Grippers of a 15 kg palletizing robot bolt to this part, which turns with the last reducer's output. Below, it offers them a 25 H7 recess, six M6 threads on an 80 mm circle and a 6 mm dowel hole on that circle; above, it is centred on the reducer's 86 mm output and held by six M6 screws on a 56 mm circle, with a 6 mm locating pin 28 mm from the axis, and the fixed case round the output begins 5 mm above its face. An O-ring of 30 mm bore and 2 mm cord, in a groove in the output's face, seals against this part. The hardest start loads it with about 0.9 kN, grease is filled through its middle and must not reach the cartons, a 4 mm gauge pin has to find its zero position, and the yearly need is 300.

Grippers come and go, so the threads must last: the flange is C45 steel, turned from a sawn slug and drilled from both sides.

It is 95 mm across, which leaves 4.5 mm outside the gripper's threads. The body is 21 mm thick. Gripper threads 13 mm deep stay blind in it, so they open no way for grease. The six reducer screws go in from below, their heads sunk 7 mm, clear of the gripper's face. Their holes go right through, so the flange's top is left flat for the O-ring, which lies inside them and keeps the grease from them.

A rim 3 mm high fits round the 86 mm output and centres the flange, still 2 mm short of the fixed case. The locating pin is pressed into a 9 mm deep hole.

The 25 mm recess is 8 mm deep, and an M10 x 1 grease plug closes its floor under the gripper's spigot. A reamed 4 mm hole in the flange's outer edge takes the gauge pin.

The part in FreeCAD (millimetres):

```python
"""Tool flange."""

import math

import FreeCAD as App
import Part
from FreeCAD import Vector

LEAD = 0.5
PITCH = {3: 0.5, 4: 0.7, 5: 0.8, 6: 1, 8: 1.25, 10: 1.5, 12: 1.75, 16: 2}
CLEARANCE = {3: 3.4, 4: 4.5, 5: 5.5, 6: 6.6, 8: 9, 10: 11, 16: 18}
SINK = {3: 6.5, 4: 8, 5: 10, 6: 11, 8: 14, 10: 18}
DRILL_POINT, IN_JIG = 118, 0.5  # the drill press reams that close to the drill's point
SIDES = {"+X": (1, 0, 0), "+Z": (0, 0, 1), "-Z": (0, 0, -1)}


def polar(radius, angle):
    return (radius * math.cos(math.radians(angle)), radius * math.sin(math.radians(angle)))


def ring(radius, count, first=0):
    return tuple(polar(radius, first + k * 360 / count) for k in range(count))


def groups(radius, count, step, middles):
    """Groups of holes on one circle, count in each."""
    return tuple(polar(radius, m + (k - (count - 1) / 2) * step) for m in middles for k in range(count))


def turned(*profile):
    """A solid of revolution about Z through (radius, z)."""
    points = [Vector(x, 0, z) for x, z in profile]
    face = Part.Face(Part.makePolygon(points + points[:1]))
    return face.revolve(Vector(0, 0, 0), Vector(0, 0, 1), 360)


def holes(kind, side, level, at, d, depth, fine=0, spare=1.5):
    """Like holes, cut from one side of a piece. kind: drill, tap, ream or sink (counterbore).
    level: the coordinate of their mouths; at: their other two coordinates; spare: drilled beyond a reamer."""
    r, top = d / 2, 0.1
    wall = [(r + LEAD, top), (r + LEAD, 0), (r, -LEAD)] if kind == "ream" else [(r, top)]
    wall.append((r, -depth))
    if kind == "sink":
        wall.append((0, -depth))
    else:
        # Diameter and depth of the drilled hole
        pilot, deep = d, depth
        if kind == "tap":
            pitch = fine or PITCH[d]
            pilot, deep = round(d - pitch + 0.01, 1), depth + 2.5 * pitch
        elif kind == "ream":
            pilot, deep = d - 0.2, depth + spare
        core = pilot / 2
        if kind != "drill":
            wall += [(core, -depth), (core, -deep)]
        wall.append((0, -deep - core / math.tan(math.radians(DRILL_POINT / 2))))
    tool = turned((0, top), *wall)

    axis = "XYZ".index(side[1])
    turn = App.Rotation(Vector(0, 0, 1), Vector(*SIDES[side]))
    places = [App.Placement(Vector(*p[:axis], level, *p[axis:]), turn) for p in at]
    return [tool.transformed(place.toMatrix()) for place in places]


def bolt_holes(side, level, at, size, through, sunk):
    """Counterbores and clearance holes for cap screws."""
    return holes("sink", side, level, at, SINK[size], sunk), holes("drill", side, level, at, CLEARANCE[size], through + 1)


# Cycloidal reducer RV-6E: its output's diameter, screws and dowel
J4_OUTPUT = 86
J4_OUTPUT_BOLTS = groups(28, 3, 35, (90, 270))
J4_DOWEL = (-28, 0)
OUTPUT_PILOT = 3
DOWEL = 6
DOWEL_SHANK = 9
MIDDLE_POINT = ((0, 0),)
J4_ZERO_PIN = 4
TOOL_FLANGE, TOOL_FLANGE_THICK = 95, 21
TOOL_RECESS, TOOL_CIRCLE = (25, 8), 80
TOOL_THREADS = holes("tap", "-Z", 0, ring(TOOL_CIRCLE / 2, 6, 15), 6, 13)
TOOL_DOWEL = holes("ream", "-Z", 0, ((TOOL_CIRCLE / 2, 0),), DOWEL, 10)
TOOL_SINKS, TOOL_BOLTS = bolt_holes("-Z", 0, J4_OUTPUT_BOLTS, 6, TOOL_FLANGE_THICK, 7)
TOOL_CLOCK = holes("ream", "+Z", TOOL_FLANGE_THICK, (J4_DOWEL,), DOWEL, DOWEL_SHANK)
TOOL_PLUG = holes("tap", "-Z", TOOL_RECESS[1], MIDDLE_POINT, 10, TOOL_FLANGE_THICK - TOOL_RECESS[1] + 2.5, fine=1)
TOOL_ZERO = holes("ream", "+X", TOOL_FLANGE / 2, ((0, 17),), J4_ZERO_PIN, 6, spare=IN_JIG)

r, top, pilot, recess = TOOL_FLANGE / 2, TOOL_FLANGE_THICK + OUTPUT_PILOT, J4_OUTPUT / 2, TOOL_RECESS[0] / 2
flange = turned(
    (0, TOOL_RECESS[1]), (recess, TOOL_RECESS[1]), (recess, LEAD), (recess + LEAD, 0),
    (r - 1, 0), (r, 1), (r, top - LEAD), (r - LEAD, top),
    (pilot + LEAD, top), (pilot, top - LEAD), (pilot, TOOL_FLANGE_THICK), (0, TOOL_FLANGE_THICK),
)
for tools in (TOOL_THREADS, TOOL_DOWEL, TOOL_SINKS, TOOL_BOLTS, TOOL_CLOCK, TOOL_PLUG, TOOL_ZERO):
    for tool in tools:
        flange = flange.cut(tool)

result = flange.removeSplitter()
Part.show(result)
```
